Background: a robot camera base drives backwards as often as forwards, over floors with loose cables. Its flat rear panel needs a height-adjustable guard near the floor.

- Datum: floor z = 0, panel centre t = 0.
- Panel: flat, lower edge at z = 12, with M4 threads at t = ±75 and ±232, z = 45, for hand screws with 13 mm heads.
- Lower edge adjustable from 2 to 20 mm; a 6 mm cable must be pushed along, not climbed.
- Screw heads of two optical sensors begin at z = 89, t = ±205. A cable clamp hangs down to z = 105.
- Curved corner guards begin at t = ±282.
- No tools for adjustment. 40 a year.

The panel behind is flat and takes any knock above its lower edge, so a plain strip is enough: 2 mm DC01, 536 x 65 mm, laser-cut and powder coated. No fold is needed for stiffness, because four screws hold it against the panel and its ends reach only 36 mm past the outer pair. Below the panel the strip stands free, by 9 mm when set at 3 mm and by 11 mm at its lowest. A cable that drags there with 100 N on 30 mm of the edge puts 100 x 11 / (30 x 2² / 6) = 55 MPa into the sheet, well under the 140 MPa at which soft DC01 begins to yield. A hard knock against a sill can still bend this lip.

The slots are 4.5 mm wide with 20 mm between end centres. They give the lower edge a range of 1 to 21 mm. Set at 3 mm, it stands level with the middle of a 6 mm cable.

Raised fully, the 65 mm strip tops out at z = 86. That keeps 3 mm from the sensors' screw heads and leaves their view free; the cable clamp is higher still. At 268 mm each way from the centre, the strip stops 14 mm short of the corner guards along the panel, so it can be lifted without touching them.

The part in OpenSCAD (millimetres):

```openscad
// Rear skirt.

$fn = 96;

eps = 0.01;

CLEARANCE_4 = 4.5;
SHEET = 2;
SKIRT_Z = 3;
SKIRT_H = 65;
SKIRT_HALF = 268;
SKIRT_TRAVEL = [-2, 18];
THUMB_Z = 45;
THUMB_PLACES = [-232, -75, 75, 232];

// Upright slots for the thumb screws
module skirt_slots() {
    for (y = THUMB_PLACES)
        hull()
            for (travel = SKIRT_TRAVEL)
                translate([-eps, y, THUMB_Z - travel])
                    rotate([0, 90, 0])
                        cylinder(d = CLEARANCE_4, h = SHEET + 2 * eps);
}

module rear_skirt() {
    difference() {
        translate([0, -SKIRT_HALF, SKIRT_Z])
            cube([SHEET, 2 * SKIRT_HALF, SKIRT_H]);
        skirt_slots();
    }
}

rear_skirt();
```
